Four plastic hooks pass through the floor of a tap-off box, and each opening lets in dust. Design what closes it; 16,000 a year.

Measure across the box from the hook's pivot axis, which lies 4 mm above the floor's underside. The opening is 15 mm along the axis and runs from 6 mm inside it to 13.5 mm outside. The hook is 14 mm wide along the axis, but each of its two sides has a core 2.8 mm wide and 5.3 mm deep that runs down through the floor, from 6.5 to 9.3 mm outside the pivot. Just under the floor its body reaches from about 4.5 mm inside to 12 mm outside, and its inner side tapers away below that.

The hook swings outward by 9 degrees to release and must return under a light spring, so drag has to stay small. The trunking's face lies 5 mm below the floor and mustn't be touched. At the two front hooks the trunking also has a raised outlet pad, 2.5 mm below the floor, whose edge lies 8 mm inside the pivot. The opening also has to stay clear for the hook during assembly from above.

The hook moves only about 1 mm at this level: 6 mm below the pivot, 9 degrees gives 0.9 mm. Soft foam can follow that, so no sliding lip or bellows is needed.

I cut a small frame from self-adhesive EPDM foam and stick it under the floor, where it goes on after the hook is in place. It is 2 mm thick, which leaves 3 mm above the trunking's face. The two front hooks set this thickness: there the frame reaches 9.2 mm inside the pivot, over the edge of the outlet pad. Foam of 3 mm would touch the pad by up to 0.5 mm; 2 mm clears it by 0.5 mm.

The hole is 13.6 mm wide, so it presses on the 14 mm hook by 0.2 mm a side, enough to touch without gripping. But its straight sides can't fill the hook's cores: each core leaves a gap of about 2.8 x 5.1 mm. So I ask the hooks' designer for a rib across each core, filling its full depth flush with the hook's side and 2 mm high from the floor's underside down, for the foam to press on. Without these ribs the seal lets in dust. Across the box the hole runs from 4.4 mm inside the pivot to 12 mm outside, hugging the body where it passes the floor. The outside, 22 x 26 mm, overlaps the floor opening by just over 3 mm all round for the adhesive. A steel-rule die cuts outline and hole in one stroke.

CAD program (build123d, mm):

```python
"""Hook seal."""

from functools import cache
from build123d import *

DRAFT = 0.6
SEAL_T = 2  # clears the outlet pad, 2.5 below the floor
CLAMP_W = 14
SHANK = (3.8, 12)


def pad(length, width, z0, z1, at=((0, 0),), r=0, mode=Mode.ADD, taper=DRAFT):
    """A moulded block or pocket that narrows from z0 to z1; round if it has no width."""
    foot = Plane((0, 0, z0), (1, 0, 0), (0, 0, z1 - z0))
    with BuildPart() as block:
        with BuildSketch(foot):
            if not width:
                Circle(length / 2)
            elif r:
                RectangleRounded(length, width, r)
            else:
                Rectangle(length, width)
        extrude(amount=abs(z1 - z0))
        if taper:
            draft(block.faces().filter_by(Axis.Z, reverse=True), foot, taper)
    with Locations(*at):
        add(block.part, mode=mode)


def cut(length, width, z0, z1, at=((0, 0),), r=0, taper=0):
    """A hole or window from z0 to z1."""
    pad(length, width, z0, z1, at, r, Mode.SUBTRACT, taper)


@cache
def make_hook_seal():
    """Stuck under the floor, it hugs a hook's neck; y points outward from the shaft."""
    neck = [(0, SHANK[0])]
    with BuildPart() as part:
        pad(CLAMP_W + 8, 26, -SEAL_T, 0, neck, r=2, taper=0)
        cut(CLAMP_W - 0.4, 2 * (SHANK[1] - SHANK[0]), -SEAL_T, 0, neck, r=0.5)  # needs ribs across the hook's cores
    return part.part


result = make_hook_seal()
```
